Gold bond ribbons and bare optics on a module's circuit board need a lid before the unit is handled further. Positions in mm: x from the front edge of the board's opening, heights from the board's face.
- Bond pads reach x -0.8 in front and 4.85 either side of the middle; the last pad ends at x 9.7.
- The tallest optics stand 0.5 high.
- The housing's ceiling is 1.45 above the board.
- The board's margin, more than 6 from the middle, must stay free, since the housing bears there.
- Eight fibres leave toward +x and may not be touched.
- The lid goes onto the board after all soldering. It carries no load, and sees little more than the 70 °C of the case.
- 200,000 a year.

Height is the tight direction: 1.45 mm has to hold the optics, a roof and some air. With a roof of 0.65 mm over a room 0.65 mm high, the lid is 1.3 mm tall. That leaves 0.15 mm over the optics and 0.15 mm under the ceiling.

At 12 mm wide it just spares the board's margin. Walls of 0.65 mm leave about 0.5 mm beside the bond pads, so the glue at the foot has somewhere to go. It is 12.5 mm long and begins 2 mm ahead of the opening. The far end is left open for the fibres.

The lid goes on after soldering, so PA6 is good enough, injection moulded in a plain open-and-shut mould. The outside has 1 degree of draft and the inside 3 degrees, and the gate is at the closed end.

The model, in CadQuery:

```python
"""Optics cover, standing on the board's face at z = 0. x = 0 is its closed end, 2 mm ahead of the opening's front edge."""

import cadquery as cq

DRAFT = 3
END_DRAFT = 1
POCKET_R = 0.6
FLOOR_R = 0.3
COVER = (12.5, 12, 1.3)
COVER_WALL = 0.65


def drafted(x0, x1, w, z0, z1, y=0):
    """A cored pocket with round corners that narrows from z0 to its floor at z1."""
    plan = cq.Sketch().rect(x1 - x0, w).vertices().fillet(POCKET_R).reset()
    return (
        cq.Workplane("XY", origin=((x0 + x1) / 2, y, z0))
        .placeSketch(plan)
        .extrude(z1 - z0, taper=DRAFT)
        .faces(">Z" if z1 > z0 else "<Z")
        .edges()
        .fillet(FLOOR_R)
    )


def cover_room():
    """Open at the far end, where the fibres leave."""
    length, width, high = COVER
    return drafted(COVER_WALL, length + 1, width - 2 * COVER_WALL, 0, high - COVER_WALL)


length, width, high = COVER
plan = cq.Sketch().rect(length, width).vertices("<X").fillet(1).reset()
cover = (
    cq.Workplane("XY", origin=(length / 2, 0, 0))
    .placeSketch(plan)
    .extrude(high, taper=END_DRAFT)
    .cut(cover_room())
)

result = cover
```
